Under a lounger's backrest, a 12 mm steel rod lies against each side board and must turn freely there; this part holds it. Take the rod's axis as datum. The 20 mm thick board begins 220 mm from the lounger's centre line, and when the backrest is flat a steel rail stands 28 mm outboard of that edge. The board has mortises with glued tenons from 3 to 35 mm on the hinge side of the rod, and from 22 mm on the other side. A leaning user presses the rod into the wood, but up to 170 N also acts sideways, along the board. Otherwise only the rod's frame hangs here, about 5 N a side. The place is wet at times. Yearly number: 10,000.

A plain hoop of strip does this job, since the heavy push goes straight into the wood. I stamp and form it from 304 stainless, 1.5 mm thick and 20 mm wide, which stays 8 mm clear of the rail. The hoop is 12.8 mm wide and high inside, so the rod has 0.8 mm of play and still turns when dirty. If one side of the hoop took the 170 N alone, at 6.4 mm above the board, it would see about 145 MPa, and 304 yields at 205 MPa or more.

The two 4 mm screw holes are 17 mm either side of the rod. On one side that is solid wood, 5 mm before the next mortise; on the other it is close to the middle of a tenon, which the screw then pins. The feet bend out with an inside radius of one thickness, and the holes start over 5 mm from the bends, so forming does not pull them oval. The finished clip is 50 mm long, with its corners rounded to 8 mm for the hands that reach under the panel.

The part in CadQuery (millimetres):

```python
"""Saddle clip. z = 0 is the board's underside and z points away from the board; the rod's axis runs along y at z = PIVOT_R."""

import cadquery as cq

SCREW_HOLE = 4
ROD = 12
CLIP_W, CLIP_L, CLIP_T, CLIP_R, CLIP_SCREWS, PIVOT_PLAY = 20, 50, 1.5, 8, (-17, 17), 0.8
PIVOT_R = (ROD + PIVOT_PLAY) / 2

outer_r = PIVOT_R + CLIP_T
bend_x = PIVOT_R + 2 * CLIP_T  # where the feet start to bend up into the legs

section = (
    cq.Workplane("XZ")
    .moveTo(-CLIP_L / 2, 0)
    .lineTo(-bend_x, 0)
    .tangentArcPoint((2 * CLIP_T, 2 * CLIP_T))
    .lineTo(-PIVOT_R, PIVOT_R)
    .tangentArcPoint((2 * PIVOT_R, 0))
    .lineTo(PIVOT_R, 2 * CLIP_T)
    .tangentArcPoint((2 * CLIP_T, -2 * CLIP_T))
    .lineTo(CLIP_L / 2, 0)
    .lineTo(CLIP_L / 2, CLIP_T)
    .lineTo(bend_x, CLIP_T)
    .tangentArcPoint((-CLIP_T, CLIP_T))
    .lineTo(outer_r, PIVOT_R)
    .tangentArcPoint((-2 * outer_r, 0))
    .lineTo(-outer_r, 2 * CLIP_T)
    .tangentArcPoint((-CLIP_T, -CLIP_T))
    .lineTo(-CLIP_L / 2, CLIP_T)
    .close()
)

clip = (
    section.extrude(CLIP_W / 2, both=True)
    .edges("|Z and (<X or >X)")
    .fillet(CLIP_R)
    .faces("<Z")
    .workplane(origin=(0, 0, 0))
    .pushPoints([(x, 0) for x in CLIP_SCREWS])
    .hole(SCREW_HOLE)
)

result = clip
```
